A torch cable leaves a robot's forearm inside a corrugated conduit, and we need the fitting that holds the conduit's end. Count on 400 a year.

Take x along the forearm, toward the wrist. The fitting goes in from behind, through a 58 mm bore that ends in a shoulder at x = 234. From there a 52 H7 hole leads through the wall to its rough cast outer face at about x = 240. Other leads pass behind, so stay in front of x = 219.

From behind comes a plastic liner, 27 mm outside and 24 mm inside, ending at x = 233 and held by your fitting. The torch cable in it is 22 mm thick. The conduit measures 42 mm over its ribs and 38.5 mm in its grooves; the grooves are 2.5 mm wide, every 6 mm. It must go in by hand, stay put when the wrist pulls on it, and be free to swivel. Spatter and dust are normal here.

Acetal suits a part that has to snap, slide and take a press fit, and at this number it is turned from rod without a mould.

The wall is gripped between a 57 mm collar, which rests on the shoulder, and a 52 mm circlip outside. Since the cast face varies, a 1 mm shim under the circlip is picked to suit. Through the wall the nose is 0.09 mm over its hole, so it doesn't rattle.

At the rear the liner presses into a bore 0.09 mm under its size and stops against a step. The step keeps the liner's 24 mm inside, so the cable meets no edge.

In front, a 43 mm bore takes the conduit. A rib stands in to 39 mm diameter and reaches 1.5 mm into a groove, at whose mouth it is 2 mm wide. It holds the pull yet leaves the conduit free to turn. To help it snap, the rib's outer side is a 45 degree cone that opens to the whole 43 mm bore. A lead-in of 0.5 mm would open to only 40 mm, and the conduit's 42 mm ribs would butt on the flat face round it. One of 1.5 mm would open to just 42 mm, and still catch a conduit that lies off centre in the bore. The cone leaves the rib 0.5 mm wide at its tip and square on its inner side, which holds the pull.

CAD program (FreeCAD, mm):

```python
"""Conduit nose. Its z is the brief's x, with the same zero."""

import math
import FreeCAD as App
import Part
from FreeCAD import Vector

LEAD = 0.5                  # lead-in chamfer
GUIDE_SPIGOT = 58
NOSE_D, NOSE_SEAT, NOSE_WALL_X = 52, 234, 240


def chamfered(profile):
    """A lathe profile whose third numbers are chamfers, as plain points."""
    out = []
    for p, c, q in zip(profile[-1:] + profile, profile, profile[1:] + profile[:1]):
        ends = [(c[0] + (n[0] - c[0]) * c[2] / math.dist(n[:2], c[:2]), c[1] + (n[1] - c[1]) * c[2] / math.dist(n[:2], c[:2])) for n in (p, q)] if len(c) > 2 else [c]
        out += ends
    return out


CIRCLIP_T = 2
CIRCLIP_GROOVE = 2.15
CONDUIT_D, CONDUIT_RIB, RIB_W = 42, 39, 2
CONDUIT_R = CONDUIT_D / 2 + 0.5
NOSE_RIB_X = 245


def conduit_rib(start):
    """As a bore's profile meets it, toward -z. Its lead-in is a 45 degree cone from the whole bore to its tip; RIB_W is its width at the mouth of the conduit's groove."""
    mouth, reach = start + RIB_W, (CONDUIT_D - CONDUIT_RIB) / 2
    return [(CONDUIT_R, mouth + CONDUIT_R - CONDUIT_D / 2), (CONDUIT_RIB / 2, mouth - reach), (CONDUIT_RIB / 2, start), (CONDUIT_R, start)]


def groove(seat, floor, start, end):
    """A groove that is turned into a shaft of the diameter seat, as the shaft's profile meets it, toward +z."""
    return [(seat / 2, start), (floor / 2, start), (floor / 2, end), (seat / 2, end)]


LINER_Z, LINER_D, LINER_BORE, NOSE_Z = (36, NOSE_SEAT - 1), 27, 24, (222, 256)
NOSE_FLOOR, NOSE_TIP_D, NOSE_SHIM_T = NOSE_SEAT + 2, NOSE_D - 0.2, 1
NOSE_GROOVE = groove(NOSE_TIP_D, 49, NOSE_WALL_X + NOSE_SHIM_T + CIRCLIP_T - CIRCLIP_GROOVE, NOSE_WALL_X + NOSE_SHIM_T + CIRCLIP_T)       # DIN 471 52
CONDUIT_NOSE = [(LINER_D / 2 - 0.045, NOSE_Z[0], 0.8), (GUIDE_SPIGOT / 2 - 0.5, NOSE_Z[0], 4), (GUIDE_SPIGOT / 2 - 0.5, NOSE_SEAT, 0.3), (NOSE_D / 2 + 0.045, NOSE_SEAT), (NOSE_D / 2 + 0.045, NOSE_WALL_X),
                (NOSE_TIP_D / 2, NOSE_WALL_X + LEAD), *NOSE_GROOVE, (NOSE_TIP_D / 2, NOSE_Z[1], 1), (CONDUIT_R, NOSE_Z[1], 1.5), *conduit_rib(NOSE_RIB_X), (CONDUIT_R, NOSE_FLOOR),
                (LINER_BORE / 2, NOSE_FLOOR, 1), (LINER_BORE / 2, LINER_Z[1]), (LINER_D / 2 - 0.045, LINER_Z[1])]

points = [Vector(r, 0, z) for r, z in chamfered(CONDUIT_NOSE)]
half = Part.Face(Part.makePolygon(points + points[:1]))

result = half.revolve(Vector(0, 0, 0), Vector(0, 0, 1), 360)
Part.show(result)
```
